A bought sprue gripper has to hang lower than the arm it belongs to. Design the link between them.

The arm ends in a vertical tang, 36 mm wide, 11 mm thick and 58 mm long, below a flat plate. Its lower end is the datum. On its rear face it offers M4 threads at ±10 mm, at heights 8 and 50 mm.

The gripper's body top must lie 58 mm below the datum. Above its body it has a mounting tab, 34 mm wide, 20 mm high and 8 mm thick, with M5 clearance holes at ±8 mm, 10 mm above the body. The tab goes behind the link.

If the jaws strike something or a sprue sticks, the arm can push or pull with up to 216 N, front to back, at the jaws, 154 mm below the datum. One per robot, so 300 a year.

A straight bar does this: 34 x 20 mm and 116 mm long, milled from 6061. That length fills the space from the plate above the tang to the gripper's body. The upper end butts against the plate and squares the stem, and 34 mm matches the gripper's tab.

Four M4 x 25 screws go through into the tang. With heads sunk 4.5 mm they clamp 15.5 mm and reach 9.5 mm into its 11 mm. The 20 mm depth also leaves room for blind M5 threads, 10 mm deep, for the gripper.

A blow or a stuck sprue bends the stem most at the lower pair of screws: 216 N x 162 mm = 35 N m. With 25 mm of width left beside the holes, and 18 mm beside the sunk heads, that is about 25 MPa. The screws there see up to about 0.5 kN each. Both are far from their limits.

CAD program (build123d, mm):

```python
"""Gripper stem. The tang's lower end, the brief's datum, is at z = 278 here, and its rear face at y = 27."""

import math
from functools import cache
from itertools import product as every
from typing import NamedTuple
from build123d import *

RIGHT, LEFT, BACK, FRONT, UP, DOWN = (Vector(v) for v in ((1, 0, 0), (-1, 0, 0), (0, 1, 0), (0, -1, 0), (0, 0, 1), (0, 0, -1)))
CUT = Mode.SUBTRACT


class Bolts(NamedTuple):
    """A screwed joint: thread, length, the way the screws are driven, the seats of their heads, and the length that they clamp."""
    size: int
    length: int
    way: Vector
    seats: list
    grip: float
    kind: str = "Screw"


def grid(*axes):
    """All points of a rectangular pattern; each coordinate is a number or a row of numbers."""
    return [Vector(p) for p in every(*([a] if isinstance(a, (int, float)) else a for a in axes))]


def both(half, middle=0):
    return (middle - half, middle + half)


def row(first, pitch, count):
    return [first + pitch * k for k in range(count)]


def mid(span):
    return (span[0] + span[1]) / 2


PITCH = {3: 0.5, 4: 0.7, 5: 0.8, 6: 1, 8: 1.25, 10: 1.5, 12: 1.75}
CLEARANCE = {3: 3.4, 4: 4.5, 5: 5.5, 6: 6.6, 8: 9, 12: 13.5}
COUNTERBORE = {3: 6.5, 4: 8, 5: 10, 6: 11, 8: 15}
INNER_Z = (346, 1015)
ADAPTER_Z = (336, INNER_Z[0])
TANG_Y = (16, 27)
TANG_HOLES = (both(10), row(286, 14, 4))
STEM_X, STEM_Y, STEM_Z = both(17), (TANG_Y[1], 47), (220, ADAPTER_Z[0])
STEM_BOLTS = Bolts(4, 25, FRONT, grid(TANG_HOLES[0], STEM_Y[1] - 4.5, TANG_HOLES[1][::3]), 15.5)
GRIPPER = (40, 26, 66)
GRIPPER_Y = 42
GRIPPER_BOLTS = Bolts(5, 16, FRONT, grid(both(8), GRIPPER_Y + GRIPPER[1] / 2, STEM_Z[0] + 10), 8, "Button screw")


def block(xs, ys, zs, mode=Mode.ADD):
    with Locations((mid(xs), mid(ys), mid(zs))):
        Box(*(abs(b - a) for a, b in (xs, ys, zs)), mode=mode)


def boss(d, spots, way, length, mode=Mode.ADD):
    with Locations(*(Plane(Vector(p), z_dir=way) for p in spots)):
        Cylinder(d / 2, length, align=(Align.CENTER, Align.CENTER, Align.MIN), mode=mode)


def drill(d, spots, way, depth):
    boss(d, spots, way, depth, CUT)


def thread(size, spots, way, depth):
    """Blind tapped holes; the core hole runs on for two pitches."""
    drill(size, spots, way, depth)
    drill(round(size - PITCH[size], 1), spots, way, depth + 2 * PITCH[size])


def clear(bolts, sink=0, depth=None):
    drill(CLEARANCE[bolts.size], bolts.seats, bolts.way, depth or bolts.grip)
    if sink:
        drill(COUNTERBORE[bolts.size], bolts.seats, -bolts.way, sink)


def tap(bolts, through=0):
    mouths = [p + bolts.way * bolts.grip for p in bolts.seats]
    if through:
        drill(bolts.size, mouths, bolts.way, through)
    else:
        thread(bolts.size, mouths, bolts.way, math.ceil(bolts.length - bolts.grip + 1.6 * PITCH[bolts.size]))


@cache
def make_gripper_stem():
    with BuildPart() as part:
        block(STEM_X, STEM_Y, STEM_Z)
        clear(STEM_BOLTS, sink=4.5)
        tap(GRIPPER_BOLTS)
    return part.part


result = make_gripper_stem()
```
